Close the underside of a mains-powered desk fan's foot, which holds switches, a terminal block and loose 120 V wires. The opening is 156.6 mm wide and 172 mm deep, with corners of 3.5 mm radius. With x from its middle and y from its front edge, four bosses for 2.9 mm screws stand at x ±72, y 25 and 148, 0.6 mm above the foot's rim, and the part itself may not stand out below that rim. Four stick-on rubber feet, 12 mm wide, sit at x ±70, y 8 and 163, with ribs of the foot right behind them. They carry the 1.7 kg fan and a hand that leans on it with 100 N. The part must not burn, and if it is metal it needs a place for an M3 earth screw. 40,000 are made a year.

Live wires lie right above this part, so it is steel, which can't burn, and it is earthed. The bosses stand 0.6 mm above the rim, so 0.6 mm galvanised sheet lies flush.

That is thin for a plate of 156 by 171 mm, but the load doesn't cross it. Each foot passes its share of the 117 N straight into the ribs behind it. The plate adds some 125 g at the lowest point of a top-heavy fan.

It stays flat, so one press stroke blanks the outline and pierces all five 3.3 mm holes: four for the screws, and one for the earth screw, 48 mm to the left and 130 mm from the opening's front edge. A gap of 0.3 mm all round lets it drop into the opening.

The part in CadQuery (millimetres):

```python
"""Bottom cover; z counts up from its underside, and y = 0 lies 60 mm behind the opening's front edge."""

import cadquery as cq

WALL = 2.0
CLEAR_D = 3.3
BASE_HALF = 80.3
BASE_FRONT = -62
BASE_REAR = 114
COVER_T = 0.6
COVER_SCREWS = [(s * 72, y) for s in (-1, 1) for y in (-35, 88)]
EARTH_AT = (-48, 70)

inset = WALL + 0.3

cover = (
    cq.Workplane("XY")
    .center(0, (BASE_REAR + BASE_FRONT) / 2)
    .rect(2 * (BASE_HALF - inset), BASE_REAR - BASE_FRONT - 2 * inset)
    .extrude(COVER_T)
    .edges("|Z")
    .fillet(5.5 - inset)
    .faces(">Z")
    .workplane(origin=(0, 0, 0))
    .pushPoints([*COVER_SCREWS, EARTH_AT])
    .hole(CLEAR_D)
)

result = cover
```
